Where a cable socket passes through the floor of a drive's metal tray, water and dust must stay out to IP65.

- The gap to seal is 1 mm high, between the tray and the socket's flange.
- Flange: 27 x 40.4 mm with 4 mm corners, plus a rounded ear 10 mm wide at each end, centred 23.5 mm from the middle.
- Tray opening: 20.9 x 34.5 mm with 3.4 mm corners, on the same middle. The socket is pushed through it.
- A 6 mm boss in each ear, 5.8 mm across below the flange, stands on the tray and takes the screw's force. Only two small tapping screws in plastic pull the flange down.
- The place gets to about 100 °C. Yearly need: 3,000.

Two small screws in plastic cannot squeeze solid rubber over this area without bending the flange. Closed-cell silicone foam needs far less force and stands 100 °C. At 1.5 mm thick it is squeezed by a third in the 1 mm gap, and the bosses stop it there.

The outline follows the flange and its ears, 0.1 mm inside the edge. The middle is cut to the tray's opening, so the socket passes without dragging the foam. That leaves a band of about 2.9 mm all round. Holes of 6.2 mm let the bosses through to the metal, and the foam round them seals the screws' places as well. With flat faces and one thickness, a steel-rule die cuts it in one stroke.

CAD program (build123d, mm):

```python
"""Socket gasket. Closed-cell foam, which some 40 N squeeze by a third."""

from build123d import *

socket_gasket = 1.5
socket_size = (20, 32)
socket_lugs = 23.5
socket_flange = (27, 40.4)
socket_ear = 10
barb = (0.8, 8, 3)
lug_d = 6


def socket_opening():
    """The socket passes through it with its barbs."""
    with BuildSketch() as opening:
        RectangleRounded(socket_size[0] + 0.9, socket_size[1] + 2 * barb[0] + 0.9, 3.4)
    return opening.sketch


def socket_plan(inset=0.0):
    """The flange and its two ears, which the gasket lies under."""
    with BuildSketch() as plan:
        RectangleRounded(*[size - 2 * inset for size in socket_flange], 4)
        SlotCenterToCenter(2 * socket_lugs, socket_ear - 2 * inset, rotation=90)
    return plan.sketch


with BuildPart() as seal:
    with BuildSketch():
        add(socket_plan(0.1))
        add(socket_opening(), mode=Mode.SUBTRACT)
        with GridLocations(0, 2 * socket_lugs, 1, 2):
            Circle(lug_d / 2 + 0.1, mode=Mode.SUBTRACT)
    extrude(amount=socket_gasket)

result = seal.part
```
